- Lies on the floor of a motor's aluminium rear housing and keeps soldered pins, at 24 V, from touching it.
- Datum: the shaft's axis, and the housing's floor as z = 0.
- Pins: six, 1 mm thick, at 24 mm from the axis and ±22.5°, ±67.5° and ±112.5°. Their ends are at z = 0.7 mm.
- Floor: an octagon 49 mm across flats, with flats facing 0°, 45° and so on. A hub of 33 mm stands in the middle. A 1 mm radius runs along the walls and round the hub's foot.
- No load; it can't fall out once the motor is closed.
- Air inside up to about 100 °C.
- One a motor, 200,000 a year.

Only 0.7 mm lies between the pins and bare metal, so a moulded part would be needlessly thick. A 0.25 mm polyester film leaves 0.45 mm free and easily holds off 24 V. It is cut on a steel-rule die.

The film should lie flat, so it stops where the housing's radii begin. It is 47 mm across flats, which is the 49 mm floor less 1 mm at each side. The hole is 35.4 mm, just clear of the radius round the 33 mm hub.

The pins stand in the octagon's corners. With 3 mm corner radii the film reaches 25.2 mm from the axis there, 0.7 mm beyond the pins' outer edges. The eight-sided outline also keeps it from turning, and it fits either face up and in any of eight positions. It needs no adhesive.

The model, in CadQuery:

```python
"""Insulating sheet."""

import math

import cadquery as cq

POLES = 8
HALF_POLE = 180 / POLES
ROOM_R = 3.0
FILM_T, FILM_OUT, FILM_BORE = 0.25, 23.5, 35.4

film = (
    cq.Workplane("XY")
    .polygon(POLES, 2 * FILM_OUT / math.cos(math.radians(HALF_POLE)))
    .extrude(FILM_T)
    .edges("|Z")
    .fillet(ROOM_R)
    .faces(">Z")
    .workplane()
    .hole(FILM_BORE)
    .rotate((0, 0, 0), (0, 0, 1), HALF_POLE)
)

result = film
```
